Design the outward half of a toy robot's lower leg. It covers the leg lever and carries a car tyre.

Datum: hip axis and the toy's middle plane.
- Seam with the other half: 22.4 mm out at 29.2 below the hip, leaning 4° outward going down.
- Lever: outward face at 18.5 out, with counterbores 4.4 across and 1 deep at 38 and 72 below. 2 mm tapping screws come through them from the body side. Two flanges, 4.8 apart and 7.8 over both, stand on that face, one in front of the counterbores and one behind; they reach 25 out at the upper counterbore and 23 at the lower.
- Tyre: 30 mm across, 6.6 wide. The centre of its back face is 40.2 out, 56.6 below and 1.5 behind, and its axis tips up 4°. It has a central screw hole, and two keys 2.6 across and 1.6 long, 8 above and below the centre.
- The thigh enters from above, and the foot's collar from below.
- A 70 N downward pull may act on it.
- The style is a sports car. 100,000 a year.

A 70 N pull lands directly on this shell and has to reach the lever through two posts. The posts are long, since the wall stands far outside the lever. Each therefore has a gusset above and below, 8.4 mm tall overall and 0.9 thick, that stiffens it in the direction of the pull. A stub on its end, 4.3 mm at the root and drafted to 4.2 at the tip, sits in the lever's counterbore and takes the shear.

The shell is moulded in ABS, 1.3 mm thick, and draws outward from the seam. Top and bottom are open for thigh and foot.

The tyre sits in a round seat of 30.5 mm, tipped with the leg. Two holes take its keys, so a twist on the tyre does not reach its screw, which goes in from behind before the leg is closed. The arch round it has a radius of 18.8 mm and falls away toward the top, like a car's wing. Bars on the shin, a knee disc and raised side panels are styling.

The model, in CadQuery:

```python
"""Left calf outer.
x runs out from the toy's middle plane, y backward from the hip axis, and z upward; the hip axis is at z = 96."""

import cadquery as cq
from math import atan2, copysign, cos, degrees, hypot, radians, sin, sqrt, tan

WALL = 1.3
SKIN = 0
FRONT = -1
OUTER = 1
SHUT_OFF = 3  # the lean of an opening's edges, along which the halves of its mould shut on each other
PILOT, CLEAR, BOSS = 1.6, 2.3, 4.4
RUNNING = 0.1
LEVER_X = 16
LEVER_T = 2.5
CALF_X = 22.4
KNEE_Z, SPLAY = 66.8, 4
CALF_SCREWS = [(0, 58), (0, 24)]
TYRE_D = 30
CALF_TYRE = (40.2, 1.5, 39.4)
TYRE_KEYS, TYRE_KEY_D = [(0, -8), (0, 8)], 2.6


def spot(axis, u, v, w):
    """The point (u, v) of a view along axis, at w on that axis."""
    return cq.Vector(*{"x": (w, u, v), "y": (u, w, v), "z": (u, v, w)}[axis])


def both(half):
    """A symmetric outline from its right half."""
    return list(half) + [(-p[0], *p[1:]) for p in reversed(half) if p[0]]


def oblong(u0, u1, v0, v1):
    return [(u0, v0), (u1, v0), (u1, v1), (u0, v1)]


def polar(r, angle, about=(0, 0)):
    return about[0] + r * cos(radians(angle)), about[1] + r * sin(radians(angle))


def bearing(a, b):
    return degrees(atan2(b[1] - a[1], b[0] - a[0]))


def anticlockwise(points):
    return points if sum(a[0] * b[1] - a[1] * b[0] for a, b in zip(points, points[1:] + points[:1])) > 0 else points[::-1]


def outline(points, axis, w, grow=0):
    """A closed wire through points (u, v) or (u, v, corner radius), grown outward."""
    points, corners, edges = anticlockwise(points), [], []
    for before, here, after in zip(points[-1:] + points[:-1], points, points[1:] + points[:1]):
        way = bearing(before, here)
        turn = (bearing(here, after) - way + 180) % 360 - 180
        tip = polar(grow / cos(radians(turn / 2)), way - 90 + turn / 2, here)
        r = max(here[2] + grow * copysign(1, turn), 0.1) if here[2:] and here[2] else 0
        run = r * tan(radians(abs(turn) / 2))
        corners.append((spot(axis, *polar(-run, way, tip), w), spot(axis, *polar(1, way), 0),
                        spot(axis, *polar(run, way + turn, tip), w)))
    for (start, way, end), following in zip(corners, corners[1:] + corners[:1]):
        if (end - start).Length > 1e-6:
            edges.append(cq.Edge.makeTangentArc(start, way, end))
        edges.append(cq.Edge.makeLine(end, following[0]))
    return cq.Wire.assembleEdges(edges)


def prism(axis, points, a, b, draft=0):
    """An outline drawn out from a to b, leaning in by draft."""
    base = outline(points, axis, a)
    if not draft:
        return cq.Solid.extrudeLinear(cq.Face.makeFromWires(base), spot(axis, 0, 0, b - a))
    return cq.Solid.makeLoft([base, outline(points, axis, b, -abs(b - a) * tan(radians(draft)))], True)


def peg(axis, at, d, a, b, draft=0):
    """A round of diameter d at a that runs to b, leaning in by draft."""
    place = cq.Location(cq.Plane(spot(axis, *at, a), spot(axis, 0.6, 0.8, 0), spot(axis, 0, 0, b - a)))
    if not draft:
        return cq.Solid.makeCylinder(d / 2, abs(b - a)).moved(place)
    return cq.Solid.makeCone(d / 2, d / 2 - abs(b - a) * tan(radians(draft)), abs(b - a)).moved(place)


def lathe(axis, at, profile):
    """A profile of (r, w) or (r, w, corner radius) turned about an axis through at."""
    origin, out, along = spot(axis, *at, 0), spot(axis, 0.6, 0.8, 0), spot(axis, 0, 0, 1)
    face = cq.Face.makeFromWires(outline(profile, "z", 0)).moved(cq.Location(cq.Plane(origin, out, out.cross(along))))
    return cq.Solid.revolve(face, 360.0, origin, origin + along)


def spindle(axis, at, middle, half, r):
    """A rounded rib that lies along axis."""
    return lathe(axis, at, [(0, middle - half), (0.85 * r, middle - half, 0.7 * r), (r, middle), (0.85 * r, middle + half, 0.7 * r),
                            (0, middle + half)])


def above(body, place):
    """The part of body on the upper side of the plane at place."""
    return body.intersect(cq.Solid.makeBox(400, 400, 200, cq.Vector(-200, -200, 0)).moved(place))


def facing(origin, normal):
    return cq.Location(cq.Plane(cq.Vector(*origin), cq.Vector(0, 1, 0), cq.Vector(*normal)))


def walls(axis, points, way=0, lean=0, at=0):
    """The planes along the sides of a convex outline that lies at `at`; they lean in toward `way`."""
    points, planes = anticlockwise(points), []
    for a, b in zip(points, points[1:] + points[:1]):
        normal = spot(axis, *polar(1, bearing(a, b) - 90), way * tan(radians(lean))).normalized()
        planes.append((normal, normal.dot(spot(axis, *a[:2], at))))
    return planes


def facets(planes, depth=SKIN, r=0):
    """The solid inside planes, or what lies depth under its skin, with edges rounded by r."""
    planes, faces = [(n, d - max(depth, r)) for n, d in planes], []
    for normal, distance in planes:
        plane = cq.Plane(normal * distance, None, normal)
        ring = [plane.toWorldCoords(polar(900, 90 * k)) for k in range(4)]
        for n, d in planes:
            if n is not normal:
                heights, cut = [n.dot(p) - d for p in ring], []
                for p, q, hp, hq in zip(ring, ring[1:] + ring[:1], heights, heights[1:] + heights[:1]):
                    cut += [p] * (hp <= 0) + ([p + (q - p) * (hp / (hp - hq))] if hp * hq < 0 else [])
                ring = [p for p, q in zip(cut, cut[1:] + cut[:1]) if (p - q).Length > 1e-5]
        if len(ring) > 2:
            faces.append(cq.Face.makeFromWires(cq.Wire.makePolygon(ring, close=True)))
    core = cq.Solid.makeSolid(cq.Shell.makeShell(faces))
    if r <= depth:
        return core
    shells = core.shell(None, r - depth).Shells()
    return cq.Solid.makeSolid(max(shells, key=lambda s: s.BoundingBox().DiagonalLength))


def faired(rows, count):
    """Rows at even steps on curves that pass through the given ones without overshoot."""
    steps = [hypot(b[0] - a[0], max(abs(v - u) for u, v in zip(a[1:4], b[1:4]))) for a, b in zip(rows, rows[1:])]
    rates = [[(v - u) / h for u, v in zip(a, b)] for a, b, h in zip(rows, rows[1:], steps)]
    slopes = [rates[0], *([2 * p * q / (p + q) if p * q > 0 else 0 for p, q in zip(a, b)] for a, b in zip(rates, rates[1:])), rates[-1]]
    out = []
    for i in range(count):
        s, k = i * sum(steps) / (count - 1), 0
        while k < len(steps) - 1 and s > steps[k]:
            s, k = s - steps[k], k + 1
        t, h = s / steps[k], steps[k]
        out.append([(1 + 2 * t) * (1 - t) ** 2 * a + t * (1 - t) ** 2 * h * p + t * t * (3 - 2 * t) * b + t * t * (t - 1) * h * q
                    for a, b, p, q in zip(rows[k], rows[k + 1], slopes[k], slopes[k + 1])])
    return out


def swell(seam, rows, depth=SKIN, count=13):
    """The outer half of a flowing body, open at bottom and top; it reaches a little past its seam, seam(z).
    Rows: z, its crown on x, its two edges across, fullness (0.55 an ellipse, 1.3 nearly square)."""
    low, high_end = rows[0][0], rows[-1][0]
    fine = faired([(z, crown, -w0, w1, full) for z, crown, w0, w1, full in rows], 160)
    if depth:
        rolled = lambda z, i: copysign(1, depth) * min(copysign(1, depth) * r[i] - sqrt(depth ** 2 - (r[0] - z) ** 2)
                                                       for r in fine if abs(r[0] - z) < abs(depth))
        stretch = lambda z: low + (z - low) * (high_end - low - 0.02) / (high_end - low) + 0.01
        fine = [(stretch(r[0]), *(rolled(stretch(r[0]), i) for i in (1, 2, 3)), r[4]) for r in fine[:-4:4] + fine[-1:]]
    laid, wires, past = faired(fine, count), [], 0.6
    for k, (z, crown, w0, w1, full) in enumerate(laid):
        a, b = laid[max(k - 1, 0)], laid[min(k + 1, count - 1)]
        high, middle, half = max(crown - seam(z), 0.5), (w1 - w0) / 2, max((w1 + w0) / 2, 0.5)
        lean = min(tan(radians(2)) * min(hypot(1, max(abs(b[2] - a[2]), abs(b[3] - a[3])) / (b[0] - a[0])), 4), 0.4 * half / high)
        rim, top = cq.Vector(-past, half + lean * past, 0), cq.Vector(high, 0, 0)
        corner = cq.Vector(high, half - lean * high, 0)
        poles = [rim, rim + (corner - rim) * (0.75 * full), corner + ((rim + top) * 0.5 - corner) * max(1 - full, 0),
                 top + (corner - top) * (0.75 * full), top]
        curves = [[cq.Vector(seam(z) + p.x, middle + way * p.y, z) for p in poles[::way]] for way in (1, -1)]
        wires.append(cq.Wire.assembleEdges([*(cq.Edge.makeBezier(c) for c in curves),
                                            cq.Edge.makeLine(curves[1][-1], curves[0][0])]))
    body = cq.Solid.makeLoft(wires)
    for z, way in ((low, 1), (high_end, -1)):
        body = above(body, facing((seam(z), 0, z + way * 0.1), (-tan(radians(SHUT_OFF)), 0, way)))
    return body.Solids()[0]


def common(body, *tools):
    """What body shares with each of the tools."""
    return [solid for tool in tools for solid in body.intersect(tool).Solids()]


def without(bodies, tools):
    return (bodies[0].fuse(*bodies[1:]) if bodies[1:] else bodies[0]).cut(*tools).Solids()


def bosses(axis, places, face, way, d=BOSS):
    """Posts that start at face and run into the wall."""
    return [peg(axis, at, d, face, face + way * 40, -0.5) for at in places]


def pilots(axis, places, face, end):
    return [peg(axis, at, PILOT + 0.06, face, end, 0.55) for at in places]


CALF = [(18.6, 39.8, -16, 16.6, 1), (22, 42, -18, 19, 1), (32, 40.8, -19.4, 20.6, 1), (45, 38.6, -19, 20.4, 1),
        (55, 36.8, -17.4, 19.2, 1), (62, 35, -15.6, 18.2, 1.05), (66.6, 34.2, -14.6, 17.6, 1.15)]
CALF_PANELS = [[(-25, 22.4), (-7, 22.4), (-7, 28.6), (-10, 31.6), (-25, 31.6)], [(-14.8, 47.5), (-11, 50), (-8, 62), (-12, 62), (-14.4, 56)]]
SHIN_Y, KNEE_Y = -21.2, -20
KNEE_CHEEK, CHEEK_GAP = [(-7, 63), (8, 63), (4, 69, 2), (-5.5, 69, 2)], 10.1
CALF_TYRE_PLACE = cq.Location(CALF_TYRE, (0, 1, 0), -SPLAY)


def calf_seam(z):
    return CALF_X + (KNEE_Z - z) * tan(radians(SPLAY))


def on_seam(seam, half):
    """A front outline that is symmetric about the slanted seam."""
    return [(seam(z) + x, z, *r) for x, z, *r in both(half)]


def bar(seam, z, half, high):
    """A rib's outline across the seam, drafted toward both ends."""
    return on_seam(seam, [(0, z - high / 2), (half, z - high / 2 + 0.12), (half, z + high / 2 - 0.12), (0, z + high / 2)])


def leg_stubs(seam, places):
    return [peg("x", at, BOSS - 0.1, seam(at[1]) + 0.5, LEVER_X + LEVER_T - 1, 0.5) for at in places]


def calf_bodies(depth):
    """Calf, shin plate, knee pad and the wheel arch."""
    knee = walls("y", on_seam(calf_seam, [(0, 49.6), (6.4, 50.2), (10.6, 59.4), (5.8, 75.2), (0, 75.5)]), FRONT, 9, -14)
    knee += walls("x", [(-9, 44), (-16.2, 47), (KNEE_Y - 0.6, 56.4), (KNEE_Y + 1, 72), (-16.4, 77), (-9, 77)], OUTER, 2.5, calf_seam(64))
    shin = walls("y", on_seam(calf_seam, [(0, 19.2), (4.6, 19.6), (11.4, 33), (11, 43.8), (8, 46.8), (0, 47.1)]), FRONT, 35, SHIN_Y + 2)
    shin += walls("x", [(-13, 18), (SHIN_Y + 2.6, 18), (SHIN_Y, 33), (SHIN_Y, 50), (-13, 50)], OUTER, 2.5, calf_seam(36))
    shin += walls("y", on_seam(calf_seam, [(0, 19.1), (4.7, 19.5), (11.5, 33), (11.1, 43.9), (8.1, 46.9), (0, 47.2)]))
    # the wheel arch; its rim falls away toward the top
    face = facing((-depth, 0, 0), (-1, 0, 0)) if depth else facing((1.9, 0, 0), (-1, 0, -0.1))
    r, x = 18.8 - depth, CALF_TYRE[0]
    arch = lathe("x", CALF_TYRE[1:], [(0, CALF_X), (r, CALF_X), (r - 0.3, x + 1 - depth / 3, 6), (r - 2.8, x + 5.4), (0, x + 5.4)])
    return [swell(calf_seam, CALF, depth), facets(shin, depth, 0.4), facets(knee, depth, 0.8),
            *above(arch, CALF_TYRE_PLACE * face).Solids()]


def calf_tyre_seat():
    return peg("x", (0, 0), TYRE_D + 0.5, 0, 8, -5).moved(CALF_TYRE_PLACE)


def calf_tyre_holes():
    """For the tyre's screw and its two keys; the seat is open on each side of them."""
    windows = without([peg("x", (0, 0), TYRE_D - 5, -WALL - 0.3, 1)], [prism("x", oblong(-3, 3, -15, 15), -3, 2)])
    holes = [peg("x", (0, 0), CLEAR, -3, 1), *(peg("x", at, TYRE_KEY_D + RUNNING, -3, 1) for at in TYRE_KEYS)]
    return [hole.moved(CALF_TYRE_PLACE) for hole in holes + windows]


def thigh_way():
    """The knee pad's back is open, where the thigh stands."""
    return prism("x", [(-13.2, 62), (0, 62), (0, 80), (-14.6, 80), (-13.2, 68)], CALF_X - 2, CALF_X + 9.4, SHUT_OFF)


def calf_half():
    """Bars and ribs on the shin, a disc on the knee, a cheek beside it, a raised cuff and side panel."""
    seam = calf_seam
    shin_y = lambda z: SHIN_Y + max(33 - z, 0) * 2.6 / 15
    details = [spindle("x", (SHIN_Y + 0.3, z), seam(z), 7, 1.2) for z in (36.6, 41.8)]
    details += [spindle("x", (shin_y(z) + 0.2, z), seam(z), 3 + (z - 22) * 0.08, 0.7)
                for z in (21.4, 23.1, 24.8, 26.5, 28.2, 29.9, 31.6)]
    details += [spindle("x", (y, z), seam(z), half, 0.6) for y, z, half in ((-19.6, 54.4, 4.4), (-18.6, 52.2, 3.6))]
    details += [lathe("y", (seam(KNEE_Z), KNEE_Z),
                      [(0, KNEE_Y + 1.6), (3.8, KNEE_Y + 1.6), (3.7, KNEE_Y - 0.1), (2.9, KNEE_Y - 0.2), (2.5, KNEE_Y - 0.9, 0.5),
                       (0, KNEE_Y - 1.1)]),
                prism("y", bar(seam, 46, 2.7, 2), SHIN_Y + 3, SHIN_Y - 0.2)]
    details.append(prism("x", KNEE_CHEEK, CALF_X + CHEEK_GAP, CALF_X + CHEEK_GAP + 1.6, 8))
    leaning = cq.Location((seam(0), 0, 0), (0, 1, 0), -SPLAY)
    details += common(swell(seam, CALF, -0.5), *(prism("x", panel, 3, 22, 0.6).moved(leaning) for panel in CALF_PANELS))
    holes = pilots("x", CALF_SCREWS, LEVER_X + 1, LEVER_X + 10) + [calf_tyre_seat(), *calf_tyre_holes()]
    # the screws clamp the leg lever between the two halves
    posts = bosses("x", CALF_SCREWS, LEVER_X + LEVER_T - 1, OUTER)
    # a gusset above and below each long boss carries a pull on the calf to the lever
    posts += [prism("x", oblong(y - 0.45, y + 0.45, z - 4.2, z + 4.2), CALF_X, CALF_X + 25, -0.55) for y, z in CALF_SCREWS]

    bodies = calf_bodies(SKIN)
    part = bodies[0].fuse(*bodies[1:]).clean()
    part = part.fuse(*details).clean()
    part = part.cut(*without(calf_bodies(WALL), posts)).clean()
    part = part.cut(thigh_way()).clean()
    part = above(part, facing((seam(0), 0, 0), (1, 0, tan(radians(SPLAY)))))
    part = part.fuse(*leg_stubs(seam, CALF_SCREWS)).clean()
    return part.cut(*holes).clean()


result = cq.Workplane(obj=calf_half())
```
